A robot arm of 255 kg stands on a steel plate of 492 x 440 mm. Its cast foot must touch only at four corners, with its underside 24 mm above the plate and all four spots in one level. Please design the piece for those corners, preferably one shape for all.

From the arm's axis, M16 bolts pass at (±168, ±150) mm. Locating pins of 10 mm pass at (200, 115) and (-200, -115) only. The foot reaches to ±211 and about ±180 mm, and is hollow within 187 mm of the axis. The plate's own screws at (±70, ±195), with 18 mm heads, must stay free.

At peak torque the arm tips with 3.1 kN m in any direction, which presses one corner with up to 7.5 kN. Yearly need: 160.

Levelness after welding decides the process. I cut the pads by laser from 25 mm S235, weld them to the plate, then face all four together to 24 mm. The holes are finished in the same state.

Each pad is 125 mm square with its outer corner cut off. It runs flush with the plate's edge at 246 mm and ends 121 mm from the axis, well clear of the plate's screws. The foot covers about 6,400 mm² of it, so 7.5 kN press with 1.2 MPa.

The bolt hole is 17.5 mm, and the pin hole 10 mm, reamed. Both go straight through, so the pad turned over is its own mirror image, and one shape serves all four corners. The price is a pin hole that stays empty in two of them.

The part in FreeCAD (millimetres):

```python
"""Arm pad."""

import FreeCAD as App
import Part
from FreeCAD import Vector

CLEARANCE = {3: 3.4, 4: 4.5, 5: 5.5, 6: 6.6, 8: 9, 10: 11, 12: 13.5, 16: 17.5, 20: 22}  # ISO 273 medium
SKIM = 1
ADAPTER_W = 492
PAD_W = 125
PAD_T = 25 - SKIM


def corners(u, v):
    return [(-u, -v), (u, -v), (u, v), (-u, v)]


ARM_BOLTS, ARM_PINS = corners(168, 150), [(-200, -115), (200, 115)]
PAD_AT = Vector((ADAPTER_W - PAD_W) / 2, 150, 0)


def extruded(points, start, end):
    """A prism along z through (u, v, corner radius)."""
    base = [Vector(u, v, start) for u, v, radius in points]
    solid = Part.Face(Part.makePolygon(base + base[:1])).extrude(Vector(0, 0, end - start))
    for size in sorted({radius for u, v, radius in points}):
        middles = [Vector(u, v, (start + end) / 2) for u, v, radius in points if radius == size]
        edges = [e for e in solid.Edges if any(e.CenterOfMass.distanceToPoint(m) < 0.01 for m in middles)]
        solid = solid.makeFillet(size, edges)
    return solid


def rod(d, start, end, spot):
    return Part.makeCylinder(d / 2, end - start, Vector(*spot, start))


def make_arm_pad():
    """Turned over, it serves the other two corners."""
    half = PAD_W / 2
    pad = extruded([(-half, -half, 3), (half, -half, 3), (half, 10, 20), (10, half, 20), (-half, half, 3)], -PAD_T / 2, PAD_T / 2)
    pad = pad.translated(PAD_AT)
    pad = pad.cut(rod(CLEARANCE[16], -PAD_T, PAD_T, ARM_BOLTS[2]))
    return pad.cut(rod(10, -PAD_T, PAD_T, ARM_PINS[1]))


result = make_arm_pad()
Part.show(result)
```
